This toy spider's underbody carries its works; z is up from the floor, y runs tailward from mid-body. It meets an upper shell 39.2 mm wide (seam at z 12 at the head, 16 at the tail; 1.7 × 7 screws at (±4.6, −22) and (0, 21.7)), leg bars with 3.6 mm eyes at (±7.7, −14.1), (±12.9, −3) and (±13.9, 8), a 6 × 10 motor on z 12 from y −11 (its weight sweeps a 6 mm circle from y −12.6 to −14.6), an 8.5 × 3.7 switch at y −17.3 (lever 2 × 1.5, travel 2), an LR44 at y 7.6 with a 13 mm door and M2 nut at y 16.7, twelve bristles (2.8 × 2.4 roots, rows 18 apart, 3.75 pitch from y −9.8) under a clamp with holes at (±6.2, −7) and (±8.5, 12.4), and two contacts holed at (5.7, 15.8, 15.9) and (−1.6, 5.3, 18.6). Legs and door are pulled with 70 N; 1,000,000 yearly.

Nearly everything here is a seat for something else, so one ABS moulding with a 1.2 mm wall does it, with all seats open upward or downward for a mould without slides.

The leg eyes set the strongest feature: six posts of 3.4 mm, each tied to the wall by a rib up to z 11.9. If one post takes all 70 N at mid-eye, 1.3 mm higher, it sees 70 × 1.3 / 4.0 = 23 MPa. A core hole keeps the posts from sinking.

Two 1 mm ribs bored 5.95 mm pinch the motor. Each bristle gets its own snug window, with a funnel on top that guides its tip in. The floor steps up over the door and forms the cell's pocket, 12.2 mm across. Six 1.6 mm studs are moulded straight, and their heads are staked hot over the clamp and contacts in one stroke. The nut drops into a hexagonal pocket that stops it turning.

CAD program (build123d, mm):

```python
"""Lower shell, drawn as assembled, with its studs staked; make_lower_shell(staked=False) gives it as moulded."""

import math
from functools import cache
from build123d import *

WALL = 1.2
RIB = 1.0
DRAFT, FINE_DRAFT = 1, 0.7  # on walls; on ribs and bosses
PLAY = 0.1
LEAD_IN = 0.3
BELLY = 6
FLOOR = BELLY + WALL
LOW_SEAM = 12  # round the head, and under the leg slots
HIGH_SEAM = 16  # round the tail, and over the leg slots
SLOT_FRONT, SLOT_BACK = -17.5, 14.5
LOWER_RIM = [(SLOT_BACK - 2.5, LOW_SEAM), (SLOT_BACK, LOW_SEAM + 1.8), (SLOT_BACK + 0.2, HIGH_SEAM)]
ABDOMEN = (-16.7, 25.3, 19.6)
THORAX = (-27.6, -7, 12.3)
ABDOMEN_BOWL = (ABDOMEN, HIGH_SEAM, (-16, 14, 13), BELLY, (2, 1.8, 2))
THORAX_BOWL = (THORAX, LOW_SEAM, (-23, -8, 6.5), BELLY, (2.2, 2, 2))
LIP_WIDE, LIP_HIGH = 0.5, 0.6
PEG = 1.6
FACE_Y = -25.3
BAR_EYES, TIE_TURNS = [(7.7, -14.1), (12.9, -3), (13.9, 8)], (-30, 0, 35)  # each post's rib lies the way its legs are pulled
EYE_TIE = 4
EYE_POST, EYE_POST_TOP, EYE_CORE, EYE_CORE_DEEP = 3.4, 15, 1.4, 6.5
BRISTLES, BRISTLE_PITCH, BRISTLE_LEAN, BRISTLE_HIGH, BRISTLE_Y = 6, 3.75, 12, 5.5, 0.7
BRISTLE_ROWS = 18
BRISTLE_ROOT = (2.8, 2.4)
BRISTLE_CORNER = 0.6
WEB_Z, WEB_THICK, WEB_WIDE, WEB_ENDS = 7.8, 1.2, 3.2, (-10.2, 10.2)
MOTOR_D = 6
MOTOR_L = 10
MOTOR_Y, MOTOR_Z = -11, LOW_SEAM  # the can's front face
WEIGHT_R = 3
WEIGHT_GAP = 1.6
WEIGHT_ROOM = 0.7
CRADLE_D, CRADLE_WIDE, CRADLE_PITCH = 5.95, 8.4, 6
CLAMP_Y, CLAMP_LONG, CLAMP_THICK, CLAMP_FOOT = -7, 4.4, 1.0, 1.5  # the clamp is thicker (CLAMP_FOOT) at its front studs
CLAMP_STUDS = [(6.2, CLAMP_Y), (8.5, 12.4)]  # on the left side
STAKE_D, STAKE_TOP, STAKE_HIGH = 3, 2.4, 0.9
SWITCH_Y = -17.3
SWITCH_L = 8.5
SWITCH_W = 3.7
LEVER_SIZE = (2, 1.5)
LEVER_TRAVEL = 2
SWITCH_NEST, SWITCH_ROOM = 1.6, (SWITCH_L + 2 * PLAY, SWITCH_W + 2 * PLAY)
CELL_Y = 7.6
POCKET_D, POCKET_DEEP, POCKET_WALL = 12.2, 5.8, 1.1
DOOR_WIDE, DOOR_THICK, DOOR_FRONT, DOOR_CORNER = 13, 1.6, -1.8, 0.6
DOOR_TOP = BELLY + DOOR_THICK
DOOR_ROOM = 0.2  # over the door, which seats on its tongues and its lug alone
TONGUE_PITCH, TONGUE_WIDE, TONGUE_OUT, TONGUE_THICK = 8.4, 3.4, 1.4, 1.4  # the two bear a pull of 70 N, at about 30 MPa
TONGUE_Z = FLOOR + PLAY
TONGUE_SLIDE = 3.3
LUG_Z, LUG_THICK, LUG_WIDE, LUG_OUT, LUG_SWING = 9.6, 1.5, 6, 2, 0.35  # with the door off, the lug's room is the notch for a fingernail
LUG_TOP = LUG_Z + LUG_THICK
DOOR_SCREW_Y = 16.7
STRIP = 0.15
LEAF_WIDE = 3
LEAF_ROOM = 3.5
CONTACT_TURN = 235  # both lie on one line through the pocket's middle; places are measured along it
MINUS_AT = -10
MINUS_Z = 15.9
MINUS_WINDOW = (-6.3, 1.4)
PLUS_AT = 2.8
PLUS_Z = 18.6
PLUS_WINDOW = (4.2, 8.8)
CLEAR = 1.9
WELL = 3.6
SHELL_SCREWS = [(4.6, -22, LOW_SEAM), (-4.6, -22, LOW_SEAM), (0, 21.7, HIGH_SEAM)]  # where each boss meets its well
SEAT = 1.2  # the floor of a well, under the screw's head
CAPTIVE_FUNNEL = (3.6, 2.3)  # takes the backed-out thread as the door swings
NUT_FLATS = 4
NUT_Z = 13.7
NUT_BOSS = 6.6
UP = (Align.CENTER, Align.CENTER, Align.MIN)
DOWN = (Align.CENTER, Align.CENTER, Align.MAX)
FAR = 50
AT_MOTOR = Location((0, MOTOR_Y, MOTOR_Z), (90, 0, 0))
AT_CELL = Location((0, CELL_Y, DOOR_TOP), CONTACT_TURN)
AT_MINUS = AT_CELL * Pos(MINUS_AT, 0, MINUS_Z - DOOR_TOP)
AT_PLUS = AT_CELL * Pos(PLUS_AT, 0, PLUS_Z - DOOR_TOP)


def oval(size, inset=0.0, start=1):
    """It starts at its back (1) or front (-1)."""
    front, back, half = size
    return Wire([Edge.make_ellipse((back - front) / 2 - inset, half - inset, Plane((0, (front + back) / 2, 0), x_dir=(0, start, 0), z_dir=(0, 0, 1)))])


def lobe(rim, rim_z, crown, crown_z, fullness, inset=0.0, start=1):
    """A dome or bowl, lofted through ovals from its rim to its flat crown. inset gives the same form that far inside."""
    rim = (rim[0] + inset, rim[1] - inset, rim[2] - inset)
    crown = (crown[0] + inset / 3, crown[1] - inset / 3, crown[2] - inset / 3)
    rise = crown_z - rim_z - math.copysign(1, crown_z - rim_z) * inset
    last, sections = math.radians(84), []
    for step in range(13):
        high = math.sin(last * step / 12)
        share = high / math.sin(last)
        round_off = [1 - (1 - high ** n) ** (1 / n) for n in fullness]
        whole = [1 - (1 - math.sin(last) ** n) ** (1 / n) for n in fullness]
        size = [a + (b - a) * (0.96 * part / full + 0.04 * share) for a, b, part, full in zip(rim, crown, round_off, whole)]  # the straight share gives the rim its draft
        sections.append(Pos(Z=rim_z + rise * share) * oval(size, start=start))
    return Solid.make_loft(sections)


def sideways(outline, half=FAR):
    """A prism across the body from an outline of (y, z)."""
    return Solid.extrude(Face(Wire.make_polygon([(-half, y, z) for y, z in outline])), (2 * half, 0, 0))


def behind_face(inset, widest):
    """All that lies behind the shells' front walls, which lean back from the height `widest`."""
    y, lean = FACE_Y + inset, FAR * math.tan(math.radians(DRAFT))
    return sideways([(y + lean, widest - FAR), (y, widest), (y + lean, widest + FAR), (FAR, widest + FAR), (FAR, widest - FAR)])


def under_rim(rim):
    return sideways([(-FAR, LOW_SEAM), *rim, (FAR, HIGH_SEAM), (FAR, -FAR), (-FAR, -FAR)])


@cache
def belly(inset=0.0):
    """The two bowls as one solid."""
    return lobe(*ABDOMEN_BOWL, inset).fuse(lobe(*THORAX_BOWL, inset) & behind_face(inset, LOW_SEAM + 1))


def lip(play=0.0):
    """The tongue on the lower shell's rim, at the head and at the tail; with play, its rebate."""
    outside, inside = WALL - LIP_WIDE - 0.05 - play, WALL - 0.05 + 4 * play
    stretches = [(THORAX, LOW_SEAM, FACE_Y + WALL + 0.3, SLOT_FRONT - 1), (ABDOMEN, HIGH_SEAM, SLOT_BACK + 1, FAR)]
    with BuildPart() as tongue:
        for size, z, start, end in stretches:
            with BuildSketch(Plane.XY.offset(z - play)):
                add(Face(oval(size, outside), [oval(size, inside)]))
                with Locations((0, (start + end) / 2)):
                    Rectangle(FAR, end - start + 2 * play, mode=Mode.INTERSECT)
            extrude(amount=LIP_HIGH + 2 * play)
    return tongue.part


def post(d, high, at, way):
    """A round post of diameter d at its free end `at`, which grows by its draft toward its root, up (1) or down (-1)."""
    return Solid.make_cone(d / 2, d / 2 + high * math.tan(math.radians(FINE_DRAFT)), high, Plane(at, z_dir=(0, 0, way)))


BRISTLE_TRAIL = BRISTLE_HIGH * math.tan(math.radians(BRISTLE_LEAN))
BRISTLE_ROOTS = [BRISTLE_Y - BRISTLE_TRAIL + (k - (BRISTLES - 1) / 2) * BRISTLE_PITCH for k in range(BRISTLES)]
BRISTLE_PLACES = [(side * BRISTLE_ROWS / 2, y) for side in (1, -1) for y in BRISTLE_ROOTS]
WEB_X = (BRISTLE_ROWS - BRISTLE_ROOT[0] + WEB_WIDE) / 2
STUDS = [(side * x, y) for x, y in CLAMP_STUDS for side in (1, -1)]


def web_plan(grow=0.0):
    """The H that the bristles' web and the motor clamp have in common."""
    front, rear = WEB_ENDS
    with BuildSketch() as plan:
        for start, end in (((WEB_X, front), (WEB_X, rear)), ((WEB_X, rear), CLAMP_STUDS[1])):
            SlotCenterPoint((Vector(start) + Vector(end)) / 2, end, WEB_WIDE + 2 * grow)
        mirror(about=Plane.YZ)
        with Locations((0, CLAMP_Y)):
            Rectangle(2 * WEB_X, CLAMP_LONG + 2 * grow)
    return plan.sketch


def lug_plan(grow=0.0, swing=0.0):
    """From the cell's middle to behind the door's screw."""
    with BuildSketch() as plan:
        with Locations((0, CELL_Y)):
            RectangleRounded(LUG_WIDE + 2 * grow, DOOR_SCREW_Y + LUG_OUT - CELL_Y + grow + swing, DOOR_CORNER + grow, align=(Align.CENTER, Align.MIN))
    return plan.sketch


def door_plan(grow=0.0):
    """Square at the front, round about the cell, and running out into the lug."""
    half = DOOR_WIDE / 2 + grow
    rim, tail = half / math.sqrt(2), LUG_WIDE / 2 + grow - DOOR_CORNER
    with BuildSketch() as plan:
        with Locations((0, DOOR_FRONT - grow)):
            Rectangle(2 * half, CELL_Y - DOOR_FRONT + grow, align=(Align.CENTER, Align.MIN))
        fillet(plan.vertices().group_by(Axis.Y)[0], DOOR_CORNER + grow)
        with Locations((0, CELL_Y)):
            Circle(half)
            Polygon((rim, rim), (tail, 2 * rim - tail), (-tail, 2 * rim - tail), (-rim, rim), align=None)
    return plan.sketch


def cell_room(grow=0.0):
    """The cell's pocket; grown, the housing round it."""
    with BuildPart() as room:
        with BuildSketch(Plane(AT_CELL)):
            Circle(POCKET_D / 2 + grow)
        extrude(amount=POCKET_DEEP + grow, taper=FINE_DRAFT)
    return room.part


def tongue_rooms(start, long):
    """Through the floor above the door: a stretch of the room for each of its tongues."""
    with BuildPart() as rooms:
        with BuildSketch(Plane.XY.offset(TONGUE_Z)):
            with Locations((0, start)), GridLocations(TONGUE_PITCH, 0, 2, 1):
                Rectangle(TONGUE_WIDE + 4 * PLAY, long, align=(Align.CENTER, Align.MIN))
        extrude(amount=TONGUE_THICK + LEAD_IN)
    return rooms.part


def belly_openings():
    """What is sunk into the lower shell from below."""
    with BuildPart() as openings:
        add(cell_room())
        with Locations(AT_CELL * Pos(Z=DOOR_ROOM)):
            Cone(POCKET_D / 2 + LEAD_IN, POCKET_D / 2 - LEAD_IN, 2 * LEAD_IN, align=UP)
        with BuildSketch(Plane.XY.offset(DOOR_TOP + DOOR_ROOM)):
            add(door_plan(PLAY))
        extrude(amount=-DOOR_THICK - 1, taper=-DRAFT)
        add(tongue_rooms(DOOR_FRONT - PLAY, TONGUE_SLIDE + PLAY))
        with BuildSketch(Plane.XY.offset(LUG_TOP)):
            add(lug_plan(PLAY, LUG_SWING - PLAY))
        extrude(amount=BELLY - 1 - LUG_TOP, taper=-FINE_DRAFT)
        with Locations((0, DOOR_SCREW_Y, LUG_TOP)):
            Cone(*(d / 2 for d in CAPTIVE_FUNNEL), NUT_Z - LUG_TOP, align=UP)
        for x, y, z in SHELL_SCREWS:
            add(post(WELL, z - BELLY, (x, y, z - SEAT), -1))
    return openings.part


def windows():
    """What is open from above into the cell's compartment: over the ledges for the door's tongues, and for the contacts' leaves."""
    with BuildPart() as cut:
        add(tongue_rooms(DOOR_FRONT - PLAY - TONGUE_OUT, TONGUE_OUT))
        for (start, end), z in ((MINUS_WINDOW, DOOR_TOP + POCKET_DEEP - PLAY), (PLUS_WINDOW, DOOR_TOP - PLAY)):
            with BuildSketch(Plane(AT_CELL).offset(z - DOOR_TOP)):
                with Locations(((start + end) / 2, 0)):
                    Rectangle(end - start, LEAF_ROOM)
            extrude(amount=PLUS_Z + 1 - z, taper=-FINE_DRAFT)
    return cut.part


def stud(foot, through, staked):
    """A stud through pieces of that thickness: with its staked head, or the same plastic as it is moulded."""
    with BuildPart() as whole:
        with Locations(Vector(foot) + Vector(0, 0, through)):
            add(post(PEG, through, (0, 0, 0), -1))
            if staked:
                Cone(STAKE_D / 2, STAKE_TOP / 2, STAKE_HIGH, align=UP)
            else:
                Cone(PEG / 2, (PEG - LEAD_IN) / 2, STAKE_HIGH * ((STAKE_D + STAKE_TOP) / (2 * PEG - LEAD_IN)) ** 2, align=UP)
    return whole.part


@cache
def make_lower_shell(staked=True):
    base, seat = BELLY + WALL / 2, Vector(AT_MINUS.position.X, AT_MINUS.position.Y)
    post_tops = [(side * x, y, EYE_POST_TOP) for x, y in BAR_EYES for side in (1, -1)]
    leg_posts = [post(EYE_POST, EYE_POST_TOP - base, at, -1) for at in post_tops]
    with BuildPart() as fittings:
        with BuildSketch(Plane.XY.offset(base)):  # the floor steps up over the door
            add(door_plan(RIB))
        extrude(amount=DOOR_TOP + POCKET_WALL - base)
        with BuildSketch(Plane.XY.offset(LUG_TOP + POCKET_WALL)):  # and over its lug, with a tie to the minus contact's seat
            add(lug_plan(POCKET_WALL, LUG_SWING))
            SlotCenterPoint((seat + Vector(0, DOOR_SCREW_Y)) / 2, seat, 2 * RIB)
        extrude(amount=base - LUG_TOP - POCKET_WALL, taper=-FINE_DRAFT)
        add(post(NUT_BOSS, HIGH_SEAM - PLAY - base, (0, DOOR_SCREW_Y, HIGH_SEAM - PLAY), -1))
        add(post(LEAF_WIDE, MINUS_Z - base, AT_MINUS.position, -1))
        with BuildSketch(Plane.XY.offset(base)):  # a level seat for the bristles' web
            add(web_plan(4 * PLAY))
        extrude(amount=WEB_Z - base)
        for x, y, z in SHELL_SCREWS:
            add(post(WELL + 2 * RIB, z - base, (x, y, z), -1))
        add(leg_posts)
        with BuildSketch(Plane.XY.offset(LOW_SEAM - PLAY)):  # a rib ties each post to the wall
            with Locations(*[Location(eye, turn) * Pos(X=EYE_POST / 4) for eye, turn in zip(BAR_EYES, TIE_TURNS)]):
                Rectangle(EYE_TIE, RIB, align=(Align.MIN, Align.CENTER))
            mirror(about=Plane.YZ)
        extrude(amount=base - LOW_SEAM + PLAY, taper=-FINE_DRAFT)
        with BuildSketch(Plane.XY.offset(MOTOR_Z)):  # the motor's cradle
            with Locations((0, CLAMP_Y)), GridLocations(0, CRADLE_PITCH, 1, 2):
                Rectangle(CRADLE_WIDE, RIB)
        extrude(amount=base - MOTOR_Z, taper=-FINE_DRAFT)
        with BuildSketch(Plane.XY.offset(base)):  # a stop at each end of the can
            with Locations((0, MOTOR_Y + MOTOR_L + 2 * PLAY)):
                Rectangle(RIB, 2, align=(Align.CENTER, Align.MIN))
            with Locations((0, MOTOR_Y - WEIGHT_GAP + WEIGHT_ROOM)):
                Rectangle(MOTOR_D / 2, WEIGHT_GAP, align=(Align.CENTER, Align.MIN))
        extrude(amount=MOTOR_Z - 2 - base)
        with Locations(AT_MOTOR):
            Cylinder(CRADLE_D / 2, MOTOR_L, align=DOWN, mode=Mode.SUBTRACT)
        with BuildSketch(Plane.XY.offset(base)):  # the switch's nest, open toward the weight
            with Locations((0, SWITCH_Y)):
                Rectangle(*(size + 2 * RIB for size in SWITCH_ROOM))
                Rectangle(2 * WEIGHT_R, SWITCH_W, align=(Align.CENTER, Align.MIN), mode=Mode.SUBTRACT)
        extrude(amount=FLOOR + SWITCH_NEST - base)
        with BuildSketch(Plane.XY.offset(base)):
            with Locations((0, SWITCH_Y)):
                Rectangle(*SWITCH_ROOM)
        extrude(amount=LOW_SEAM, taper=-FINE_DRAFT, mode=Mode.SUBTRACT)
        add(belly(WALL / 3), mode=Mode.INTERSECT)
    with BuildPart() as shell:
        add(belly())
        add(belly(WALL), mode=Mode.SUBTRACT)
        add(under_rim(LOWER_RIM), mode=Mode.INTERSECT)
        with BuildSketch(Plane.XY.offset(WEB_Z)):
            add(web_plan(PLAY))
        extrude(amount=LOW_SEAM - WEB_Z, mode=Mode.SUBTRACT)
        add([lip(), fittings.part, cell_room(POCKET_WALL)])
        with BuildSketch(Plane(AT_PLUS)):  # the plus contact's seat stands on the pocket's roof, between the two windows
            Rectangle(PLUS_WINDOW[0] - MINUS_WINDOW[1] + 2 * PLAY, LEAF_WIDE)
        extrude(amount=DOOR_TOP + POCKET_DEEP - PLUS_Z, taper=-FINE_DRAFT)
        add([belly_openings(), windows()], mode=Mode.SUBTRACT)
        with BuildSketch(Plane.XY.offset(NUT_Z)):  # the nut's pocket
            with Locations((0, DOOR_SCREW_Y)):
                RegularPolygon((NUT_FLATS + PLAY) / 2, 6, major_radius=False)
        extrude(amount=HIGH_SEAM - NUT_Z, taper=-2 * DRAFT, mode=Mode.SUBTRACT)
        with BuildSketch(Plane.XY.offset(BELLY)):
            with Locations(*[place[:2] for place in SHELL_SCREWS]):
                Circle(CLEAR / 2)
        extrude(amount=HIGH_SEAM, mode=Mode.SUBTRACT)
        with BuildSketch(Plane.XY.offset(BELLY - 1)):
            with Locations((0, SWITCH_Y)):
                RectangleRounded(LEVER_SIZE[0] + LEVER_TRAVEL + 1, LEVER_SIZE[1] + 0.9, 0.4)
        extrude(amount=WALL + 1.4, mode=Mode.SUBTRACT)
        with Locations(*BRISTLE_PLACES):
            add(bristle_window(), mode=Mode.SUBTRACT)
        add([whole.split(Plane.XY.offset(LOW_SEAM - PLAY)) for whole in leg_posts])  # above the rim they stand free of the bowl
        with Locations(*post_tops):
            Cone(EYE_CORE / 2 - PLAY, EYE_CORE / 2, EYE_CORE_DEEP, align=DOWN, mode=Mode.SUBTRACT)
        add([stud((x, y, WEB_Z), WEB_THICK + (CLAMP_FOOT if y == CLAMP_Y else CLAMP_THICK), staked) for x, y in STUDS])
        add([stud(at.position, STRIP, staked) for at in (AT_MINUS, AT_PLUS)])
    return shell.part


def bristle_window():
    """Snug round a bristle's root, with a funnel for its tip."""
    wide, long = BRISTLE_ROOT
    with BuildPart() as window:
        for z, flare in ((BELLY - 1, 0), (WEB_Z - 2 * LEAD_IN, 0), (WEB_Z, 1)):
            with BuildSketch(Plane.XY.offset(z)):
                RectangleRounded(wide + flare * PLAY, long + flare * 2 * LEAD_IN, BRISTLE_CORNER)
        loft(ruled=True)
    return window.part


result = make_lower_shell()
```
